At the tip of a tape laying head, one block carries anvil, cutter and pressing roller. Points are (upstream of the anvil's joint, below the face that the tape runs on).
- Tape runs over the top. The liner returns below, from (0, 22.6), falling at 41°.
- Side plates stand 17 mm apart. Those of the cutter have 3 mm pins at (83.5, 6) and (67.5, 8.2), and pull upstream with up to 360 N, at a pivot 21.7 above that face.
- Anvil: 3 mm pins in the joint, 11.5 below and 5 each side of the middle; the blade strikes it with up to 225 N.
- Supporting plate: its face is 11.5 behind the tape's middle, with 3 mm pins at (27.5, 34) and (38, 22).
- Roller arms: pivot at (17, 27) in bushes 8 mm outside. Their crossbar, from (13, 3.5) to (23, 17.5), swings 3° each way to a stop. Two 7 mm springs, 21.5 long in mid-swing and 4.2 each side of the middle, push it from (19.5, 8) with up to 157 N.
- 100 a year.

Blade, anvil and roller must agree closely, so their seats are all in one block, milled from 6061. The body is 17 mm wide, and its flanks are the faces for the side plates. A 3 mm pad at the back reaches the supporting plate, so only a small face has to be true.

A window through the body holds the crossbar and both springs. The springs bear on its upstream end, 41 mm from the joint, and its walls stop the bar after 3° each way, so no separate stops are needed. A 2.4 mm roof is left under the tape, which only slides there. The roof also ties the cutter's arm to the block: the pull puts about 1 kN into it, or 25 MPa, a tenth of what 6061-T6 yields at.

Upstream the block slims to an arm 12 mm deep for the cutter's side plates. The underside is cut at 41° along the liner. The pivot's bore is reamed to 8 mm right through, so both bushes share one axis. Holes for the pins are reamed slightly under size to hold them.

The part in OpenSCAD (millimetres):

```openscad
// Tip block. The tape runs down its top and the liner back along its underside.
//
// X runs downstream, with the anvil's joint at X = 169. Y = 0 is the top, with Y upward; Z = 0 is the tape's middle, and the supporting plate lies toward -Z.

$fn = 96;
eps = 0.01;

LEAD_IN = 0.3;
PRESS = 0.02;
LANE = 17;
OUT_Y = 18;
SPINE_Y = 29.5;
SPINE_T = 8;
PEEL_A = 195;
PEEL_ANGLE = 41;
ANVIL_A = 169;
function underside(a) = -(PEEL_A - a) * tan(PEEL_ANGLE);
BLOCK_SCREWS = [[164.5, -6], [164.5, -17]];
ANVIL_DOWELS = [[-11.5, -5], [-11.5, 5]];
ANVIL_DOWEL_L = 10;
TIP_START_A = 82;
TIP_ARM_B = -12;
TIP_ROOT_A = 123;
PAD_SCREWS = [[134, -35], [139.5, -22]];
PAD_DOWELS = [[141.5, -34], [131, -22]];
PAD_DOWEL_L = 16;
CHEEK_DOWELS = [[85.5, -6], [101.5, -8.2]];
CHEEK_SCREW = [91, -6];
SHROUD_SCREW = [98.5, -3.8];
CROSS_D = 6;
WET_PIVOT = [152, -27];
WET_BAR = [152, -8];
WET_SWING = 3;
WET_BUSH = [CROSS_D, 8, 8];  // ISO 3547, one in each end of the pivot's bore: bore, outside, length
WET_BAR_A = [146, 156];
WET_BAR_B = [-17.5, -3.5];
WET_BAR_R = 2.5;
WET_WINDOW_A = 128;
WET_WINDOW_H = 11.2;

HALF = LANE / 2;
PAD_Z = OUT_Y - SPINE_Y;

// The arc of radius r that rounds the corner p between its neighbours a and b.
function arc(a, p, b, r) =
    let (
        u = (a - p) / norm(a - p),
        v = (b - p) / norm(b - p),
        turn = 180 - acos(u * v),
        side = sign(cross(v, u)),
        centre = p + (u + v) / norm(u + v) * r / cos(turn / 2),
        start = atan2(-u.y, -u.x) - 90 * side,
        n = max(2, ceil($fn * turn / 360))
    )
    [for (i = [0:n])
        let (angle = start + side * turn * i / n)
        centre + r * [cos(angle), sin(angle)]];

// A closed outline through [u, v] or [u, v, radius].
module outline(corners) {
    n = len(corners);
    points = [for (c = corners) [c.x, c.y]];
    polygon([for (i = [0:n - 1])
        each len(corners[i]) > 2
            ? arc(points[(i + n - 1) % n], points[i], points[(i + 1) % n], corners[i][2])
            : [points[i]]]);
}

// Extrudes an outline from one height to another.
module slab(start, end) {
    translate([0, 0, start]) linear_extrude(end - start) children();
}

// Places for holes that go down from the height z.
module on(z, points) {
    for (p = points) translate([p.x, p.y, z]) children();
}

// Places for holes that go up from the height z.
module under(z, points) {
    on(z, points) rotate([180, 0, 0]) children();
}

module hole(d, depth, through = false) {
    bottom = depth + (through ? eps : 0);
    translate([0, 0, -bottom]) cylinder(d = d, h = bottom + eps);
}

module lead_in(d) {
    translate([0, 0, -LEAD_IN - eps])
        cylinder(r1 = d / 2 - eps, r2 = d / 2 + LEAD_IN + eps, h = LEAD_IN + 2 * eps);
}

// A hole for a dowel, pin or bush, with a lead-in at each open end.
module reamed(d, depth, through = false) {
    hole(d, depth, through);
    lead_in(d);
    if (through) translate([0, 0, -depth]) rotate([180, 0, 0]) lead_in(d);
}

// Where a point of a lever comes to lie.
function swung(point, angle, pivot) =
    let (p = point - pivot)
    pivot + [p.x * cos(angle) - p.y * sin(angle), p.x * sin(angle) + p.y * cos(angle)];

// Places in the face where the anvil meets the tip block.
module anvil_dowels() {
    for (p = ANVIL_DOWELS) translate([ANVIL_A, p[0], p[1]]) rotate([0, 90, 0]) children();
}

// Room for the pressing roller's springs and crossbar. Its downstream end stops the roller's way down, and its step the way up.
module wet_window() {
    rear = WET_BAR_A[0];
    fore = WET_BAR_A[1];
    bottom = WET_BAR_B[0];
    top = WET_BAR_B[1];
    r = 2.1;
    low = WET_BAR.y - WET_WINDOW_H / 2;
    high = WET_BAR.y + WET_WINDOW_H / 2;
    end = swung([fore - WET_BAR_R, top - WET_BAR_R], -WET_SWING, WET_PIVOT).x + WET_BAR_R;
    step = swung([rear, low], WET_SWING, WET_PIVOT);
    foot = swung([rear, bottom - 2.4], WET_SWING, WET_PIVOT);
    outline([
        [WET_WINDOW_A, high, r],
        [WET_WINDOW_A, step.y, r],
        step,
        [foot.x, foot.y, r],
        [end, foot.y, r],
        [end, high, r]
    ]);
}

difference() {
    union() {
        slab(-HALF, HALF) outline([
            [TIP_START_A, 0, 1],
            [TIP_START_A, TIP_ARM_B, 1],
            [TIP_ROOT_A, TIP_ARM_B, 4.5],
            [TIP_ROOT_A, -45, 2],
            [143.2, -45, 3],
            [ANVIL_A, underside(ANVIL_A)],
            [ANVIL_A, 0]
        ]);
        slab(PAD_Z, -HALF + eps) outline([
            [127.5, -17, 2],
            [127.5, -42, 2],
            [141, -42, 2],
            [145, -37, 2],
            [145, -17, 2]
        ]);
    }
    slab(-HALF - eps, HALF + eps) wet_window();
    on(HALF, concat([CHEEK_SCREW, SHROUD_SCREW], BLOCK_SCREWS)) hole(3, LANE, through = true);
    on(HALF, PAD_SCREWS) hole(4, HALF - PAD_Z, through = true);
    on(HALF, CHEEK_DOWELS) reamed(3 - PRESS, LANE, through = true);
    on(HALF, [WET_PIVOT]) reamed(WET_BUSH[1], LANE, through = true);
    under(PAD_Z, PAD_DOWELS) reamed(3 - PRESS, PAD_DOWEL_L - SPINE_T);
    anvil_dowels() reamed(3 - PRESS, ANVIL_DOWEL_L / 2);
}
```
